This part closes the rear of a robot joint's motor and centres the shaft's rear bearing, a 25 × 32 × 4 mm ball bearing that is pulled toward the motor with up to about 165 N. Taking the motor housing's rear face as datum, the housing has a 62 mm bore and three M2.5 threads on a 67 mm circle at 30°, 150° and 270° (all angles run anticlockwise, seen from the motor), the motor's end turns fill the ring from 45 to 58 mm across to within 0.5 mm of the datum, the rotor inside them is 43 mm across and reaches to within 3 mm of it, and a brake's flat plate lies 2.5 mm behind it and must clamp the bearing's outer ring. A motor plug 11.5 mm wide at 180°, 25 to 30 mm from the axis (its foot, in front of the datum, reaches out to 33 mm), and a thin sensor lead at 298° near the rim pass to the rear, three M2.5 studs from the brake may reach in on a 57 mm circle at 0°, 120° and 240°, everything must enter a 72 mm bore, and the yearly need is 1,200.

The bearing is 4 mm wide, yet the brake lies only 2.5 mm behind the housing. The seat must therefore reach up to 1.5 mm into the motor, inside the end turns. I turn the shield from 6061-T6, and cut the spigot and, through the lip's bore, the bearing seat in one clamping, so that they share one axis.

The plate is 2.5 mm thick and 71.6 mm across. A spigot of 61.97 mm centres it in the housing. Between the spigot and a 35 mm hub the front is cleared down to the datum, which leaves the end turns their 0.5 mm. The hub ends 2.5 mm into the motor, 0.5 mm short of the rotor.

The seat opens to the rear and is drawn 3.85 mm deep. A standard ring may be up to 0.12 mm narrower than its nominal 4 mm, and in a 4 mm seat would float by as much between lip and plate. Here even the narrowest stands 0.03 mm proud, so that the brake's plate bears on the ring first. A full-width ring would stand 0.15 mm proud, and the screws would bend the shield to close that gap. For each bearing batch I therefore turn the seat 0.02 to 0.04 mm shallower than the narrowest ring in it. A lip at the front, 1.15 mm thick at the drawn depth and never under 1 mm, takes the pull: 165 N over at least 100 mm² is under 2 MPa.

Six holes clear the screws and studs. A notch 11.7 mm wide fits the plug and clocks the shield, and one of 6 mm passes the lead.

CAD program (CadQuery, mm):

```python
"""End shield L."""

import math
import cadquery as cq

CLEAR = 2.9  # M2.5
FIT = 0.03
SLIDE = 0.1
CLOSE = 0.01  # play of the bearing in its seat
LEAD = 0.5
SHIELD, STATOR = 71.6, 62
SHIELD_T, SHIELD_SPIGOT, SHIELD_RING, SHIELD_HUB = 2.5, 2.5, 1.7, 35
BEARING_D = 32
BEARING_SEAT = BEARING_D + CLOSE
SEAT_DEPTH = 3.85  # 0.03 under the narrowest standard ring, so that the brake's plate clamps it; turned to suit each bearing batch
BEARING_OUTER = 30.4
POST_PCD = 57
POST_ANGLES = (0, 120, 240)
SHIELD_PCD = 67
SHIELD_ANGLES = (30, 150, 270)
MOTOR_SOCKET, SOCKET_R, MOTOR_ANGLE = (5, 11.5, 9), 27.8, 180  # MR30, 19 long when mated: the board's socket drops onto the stator's plug
PLUG_NOTCH = MOTOR_SOCKET[1] + 2 * SLIDE
SENSOR_ANGLE = 298
LEAD_NOTCH = 6


def polar(r, angle):
    return r * math.cos(math.radians(angle)), r * math.sin(math.radians(angle))


def at_angles(pcd, angles):
    return [polar(pcd / 2, a) for a in angles]


def notch(angle, start, width, radius):
    """An open notch from the radius start out through the rim, its inner corners rounded."""
    return (
        cq.Workplane("XY", origin=(0, 0, -SHIELD_T))
        .box(20, width, SHIELD_T + SHIELD_SPIGOT, centered=(False, True, False))
        .edges("|Z").fillet(radius)
        .translate((start, 0, 0))
        .rotate((0, 0, 0), (0, 0, 1), angle)
    )


# z = 0 lies on the motor housing; the bearing's seat opens to the back
back = cq.Workplane("XY", origin=(0, 0, -SHIELD_T))
flange = back.circle(SHIELD / 2).extrude(SHIELD_T).edges("%CIRCLE").chamfer(0.3)
spigot = (
    cq.Workplane("XY")
    .circle((STATOR - FIT) / 2).extrude(SHIELD_SPIGOT)
    .faces(">Z").edges().chamfer(LEAD)
)
shield = (
    flange.union(spigot)
    .cut(back.circle(BEARING_OUTER / 2).extrude(SHIELD_T + SHIELD_SPIGOT))
    .cut(back.circle(BEARING_SEAT / 2).extrude(SEAT_DEPTH))
    .faces("<Z").edges(cq.selectors.RadiusNthSelector(0)).chamfer(0.3)
)

# room for the end turns
shield = shield.cut(
    cq.Workplane("XY")
    .circle(STATOR / 2 - SHIELD_RING).circle(SHIELD_HUB / 2)
    .extrude(SHIELD_SPIGOT)
)

shield_holes = at_angles(SHIELD_PCD, SHIELD_ANGLES) + at_angles(POST_PCD, POST_ANGLES)
shield = shield.cut(
    back.pushPoints(shield_holes).circle(CLEAR / 2).extrude(SHIELD_T + SHIELD_SPIGOT)
)

# for the motor's plug and for the lead of its sensor
inner = STATOR / 2 - 4.5
shield = (
    shield
    .cut(notch(MOTOR_ANGLE, min(inner, SOCKET_R - 5), PLUG_NOTCH, 2.5))
    .cut(notch(SENSOR_ANGLE, inner, LEAD_NOTCH, 2.5))
)

result = shield
```
